One pin, pushed in from the right by hand, locks the folding mast upright or down. Its datum is the outer face of the right-hand mast plate.

From there it passes a 10.5 mm hole in that plate, a fixed guide tube with a 10.3 mm bore and 183 mm long, and a 10.5 mm hole in the left-hand plate, whose outer face is 204 mm from the datum. Both plates are 9.5 mm thick, and the tube ends 1.1 mm short of each. It must not go in further than the datum. At the far side an R-clip of 2 mm wire keeps it in. A pull ring is attached to its outer end.

A branch caught in the mast can load it with 1.6 kN in shear, possibly all at one plate. It lives in rain, is drawn out often, and must never seize. We need 40 a year.

Rust would jam it in the long tube, and paint would scrape off, so it is bare stainless steel 304.

Rod of 9.525 mm is a stock size and leaves 0.8 mm of play in the guide. At 1.6 kN on one section of 71 mm² the shear stress is 23 MPa. Bending is harder on it: from the middle of a plate to the end of the guide is a lever of 5.9 mm, so the pin takes 9.4 N m, which is 111 MPa on a section modulus of 85 mm³. Annealed 304 yields at about 205 MPa, so the pin holds.

The head, 17 mm wide and 5 mm thick, stops it on the first plate and gives the ring a seat. It holds as much metal as 16 mm of rod, or 1.7 diameters, so it can be upset in one blow; turning the whole pin from 17 mm bar would waste most of it.

The clip's 2.5 mm cross hole is 207 mm from the head, 3 mm past the left plate. The pin runs on 10 mm beyond the hole. Its tip has a 2.5 mm chamfer, which finds the second plate's hole when the mast isn't quite in line.

CAD program (build123d, mm):

```python
"""Mast lock pin."""

from build123d import *

LEG_IN = 102
LOCK_D = 9.525
LOCK_HEAD = (17, 5)
LOCK_CLIP = 3
LOCK_TIP = 10
LOCK_LEAD_IN = 2.5
LOCK_CLIP_HOLE = 2.5


def outline(*corners):
    """A face through corners (u, v) or (u, v, radius)."""
    with BuildSketch() as face:
        Polygon(*[corner[:2] for corner in corners], align=None)
        for u, v, radius in (corner for corner in corners if len(corner) > 2):
            fillet(face.vertices().sort_by_distance((u, v, 0))[0], radius)
    return face.sketch


def turned(*corners):
    """A lathe profile in the XZ plane through corners (r, z) or (r, z, chamfer)."""
    points = []
    for before, corner, after in zip(corners[-1:] + corners, corners, corners[1:] + corners[:1]):
        here = Vector(*corner[:2])
        points += [tuple(here + (Vector(*other[:2]) - here).normalized() * corner[2])[:2] for other in (before, after)] if len(corner) > 2 else [corner]
    return Plane.XZ * outline(*points)


def aim(point, way, x_dir=None):
    """The place that puts a piece's origin at point and its z axis along way."""
    return Location(Plane(origin=point, z_dir=way, x_dir=x_dir or ((0, 0, 1) if abs(Vector(way).normalized().X) > 0.9 else Vector(1, 0, 0) - Vector(way).normalized() * Vector(way).normalized().X)))


grip = 2 * LEG_IN
diameter = LOCK_D
head = LOCK_HEAD
clip_hole = LOCK_CLIP_HOLE

(across_head, height), hole = head, grip + LOCK_CLIP
with BuildPart() as pin:
    revolve(turned((0, height), (across_head / 2, height), (across_head / 2, 0), (diameter / 2, 0), (diameter / 2, -hole - LOCK_TIP, LOCK_LEAD_IN), (0, -hole - LOCK_TIP)), Axis.Z)
    with Locations(aim((0, 0, -hole), (1, 0, 0))):
        Hole(clip_hole / 2)

result = pin.part
```
